The left rear bay of a pallet robot holds its control electronics on one carrier. Positions are from the robot's centre, x aft and y right, heights from the chassis bosses. These have M5 threads at (143, -80), (143, -116), (222, -227) and (178, -300).

It carries:
- a circuit board, 80 x 160, centred at (192, -140), on six standoffs 5 mm in from its edge
- a safety controller with M4 ears at (149, -264) and (231, -264)
- two M12 sensors at x = 170, heights 49 and 101, their tips at y = -42, watching a lifting boss pass
- moving sensor leads, tied near (118, -112) at height 76, and encoder leads near (118, -116) at 57

A bearing housing reaches x = 150.5 from y = -181 to -133. A battery begins at x = 236 down to y = -142. Further left, from y = -206, a chassis wall reaches x = 142, and a castor's collar begins at x = 241. Yearly: 1,500.

Board, controller, sensors and ties could each have a bracket, but the sensors tell when the lift nears either end, so I want them located from the same bosses every time. One piece of 4.76 mm mild steel, laser cut and bent, does it.

The floor passes the bearing housing in a notch back to x = 154. It has M4 threads for the safety controller and six M3 threads for the board, drilled and tapped from below after bending. The board's standoffs are loose 5 mm spacers. M3 x 10 screws pass through the 1.6 mm board and the spacers, and reach 3.4 mm into the threads. Self-clinching standoffs would stay in place while the board goes on, but they want about 6 mm from their centre to the sheet's edge: (157, -140) and (227, -65) have 3 mm, and (157, -65) has 3.6 mm. An M3 thread still has 1.5 mm of steel beside it there, enough for a board.

Two tongues bend up from its edges, with an inner radius equal to the thickness. The one at y = -49 is 30 mm wide and has two 12.4 mm holes. The sensors are held by a nut on each side, so their gap can be set. The other, at x = 118, is 26 mm wide and has pairs of slots for cable ties at both heights, which keeps moving leads from pulling on the board's sockets.

CAD program (build123d, mm):

```python
"""Control tray. Carries both controllers. One upright holds the sensors that switch 4 mm before the ends of the stroke, the other sensor leads.

z is measured from the ground; the chassis bosses, from which the brief gives heights, are at z = 64."""

from build123d import *

PAD = 64
STROKE = 60
POST_X = 170
BUSH_Z = (109, 160)
THICK = 4.76
CONTROL_BOARD, CONTROL_BOARD_AT = (80, 160), (192, -140)
COMPUTER_AT, CONVERTER_AT, CONTACTOR_AT, FUSE_AT, SAFETY_AT = (186, 114), (190, 197), (190, 277), (190, 245), (190, -264)
CUT = Mode.SUBTRACT
SIDES = (-1, 1)


def corners(dx, dy, centre=(0, 0)):
    return [(centre[0] + i * dx / 2, centre[1] + j * dy / 2) for i in SIDES for j in SIDES]


def discs(d, points=((0, 0),)):
    with BuildSketch() as sketch:
        with Locations(*points):
            Circle(d / 2)
    return sketch.sketch


def rects(w, h, r=0, points=((0, 0),)):
    with BuildSketch() as sketch:
        with Locations(*points):
            RectangleRounded(w, h, r) if r else Rectangle(w, h)
    return sketch.sketch


def outline(points, r=0):
    with BuildSketch() as sketch:
        with BuildLine():
            turning = sum(a[0] * b[1] - a[1] * b[0] for a, b in zip(points, [*points[1:], points[0]]))
            Polyline(*(points if turning > 0 else points[::-1]), close=True)
        make_face()
        if r:
            fillet(sketch.vertices(), r)
    return sketch.sketch


def pad(sketch, start, end, taper=0, mode=Mode.ADD, on=Plane.XY):
    """Extrudes a sketch from one level of a plane to another; with taper it narrows on the way."""
    base, solids = on.offset(start), []
    way = base.z_dir * (1 if end > start else -1)
    for face in (base * sketch).faces():
        solid = Solid.extrude(face, way * abs(end - start))
        if taper:
            walls = [f for f in solid.faces() if abs(f.normal_at().dot(way)) < 0.5]
            solid = solid.draft(walls, Plane(base.origin, z_dir=way), taper)
        solids.append(solid)
    add(solids, mode=mode)


def holes(d, points, start, end, on=Plane.XY):
    pad(discs(d, points), start, end, mode=CUT, on=on)


CLEAR = {3: 3.4, 4: 4.5, 5: 5.5, 6: 6.6, 8: 9, 10: 11}
SIDE_TRAY_SCREWS = [(143, 80), (143, 116), (222, 227), (178, 300)]


def folded(path, t, start, end, on=Plane.XZ):
    """A strip with square bends of inner radius t. The path is its underside; the metal lies to the left of it."""
    ways = [(Vector(b) - Vector(a)).normalized() for a, b in zip(path, path[1:])]
    lefts = [Vector(-way.Y, way.X) * t for way in ways]
    shifts = [lefts[0], *(a + b for a, b in zip(lefts, lefts[1:])), lefts[-1]]
    upper = [(x + shift.X, y + shift.Y) for (x, y), shift in zip(path, shifts)]
    with BuildSketch() as section:
        add(outline(path + upper[::-1]))
        for k in range(1, len(path) - 1):
            inner, outer = (upper[k], path[k]) if ways[k - 1].cross(ways[k]).Z > 0 else (path[k], upper[k])
            for point, r in ((inner, t), (outer, 2 * t)):
                fillet(section.vertices().sort_by_distance(point)[0], r)
    pad(section.sketch, start, end, on=on)


def tie_slots(points, along_x=True):
    """Pairs of slots for cable ties."""
    if along_x:
        return rects(6, 5, 1, [(x, y + side * 6) for x, y in points for side in SIDES])
    return rects(5, 6, 1, [(x + side * 6, y) for x, y in points for side in SIDES])


def board_holes(size, centre=(0, 0)):
    return corners(size[0] - 10, size[1] - 10, centre) + [
        (centre[0], centre[1] + s * (size[1] / 2 - 5)) if size[0] > size[1] else (centre[0] + s * (size[0] / 2 - 5), centre[1]) for s in SIDES]


SENSOR_WALL, LIMIT_SENSORS = 49, [(POST_X, BUSH_Z[0] + 4), (POST_X, BUSH_Z[0] + STROKE - 4)]
TIE_WALL, SENSOR_TIE, SPEED_TIE = 118, (-112, 140), (-116, 121)
UNIT_EARS = {COMPUTER_AT: [(0, -52), (0, 52)], CONVERTER_AT: [(-41, 0), (41, 0)],
             CONTACTOR_AT: [(-31, 0), (31, 0)], FUSE_AT: [(-29, 0), (29, 0)], SAFETY_AT: [(-41, 0), (41, 0)]}
SAFETY_SCREWS = [(SAFETY_AT[0] + x, SAFETY_AT[1] + y) for x, y in UNIT_EARS[SAFETY_AT]]
SIDE_TRAY = [(135, 57), (233, 57), (233, 150), (238, 160), (238, 308), (143, 308), (143, 186), (154, 186), (154, 128), (135, 128)]

with BuildPart() as part:
    pad(outline([(x, -max(y, SENSOR_WALL + 13)) for x, y in SIDE_TRAY], 2), PAD, PAD + THICK)
    folded([(-70, PAD), (-SENSOR_WALL, PAD), (-SENSOR_WALL, 178)], THICK, POST_X - 15, POST_X + 15, Plane.YZ)
    folded([(TIE_WALL, SENSOR_TIE[1] + 10), (TIE_WALL, PAD), (140, PAD)], THICK, -SENSOR_TIE[0] - 13, -SENSOR_TIE[0] + 13)
    holes(CLEAR[5], [(x, -y) for x, y in SIDE_TRAY_SCREWS], PAD, PAD + THICK)
    holes(3, board_holes(CONTROL_BOARD, CONTROL_BOARD_AT), PAD, PAD + THICK)  # M3 threads, drilled and tapped from below after bending
    holes(4, SAFETY_SCREWS, PAD, PAD + THICK)
    holes(12.4, LIMIT_SENSORS, SENSOR_WALL, SENSOR_WALL + THICK, Plane.XZ)
    pad(tie_slots([SENSOR_TIE], False) + tie_slots([SPEED_TIE]), TIE_WALL, TIE_WALL + THICK, mode=CUT, on=Plane.YZ)

result = part.part
```
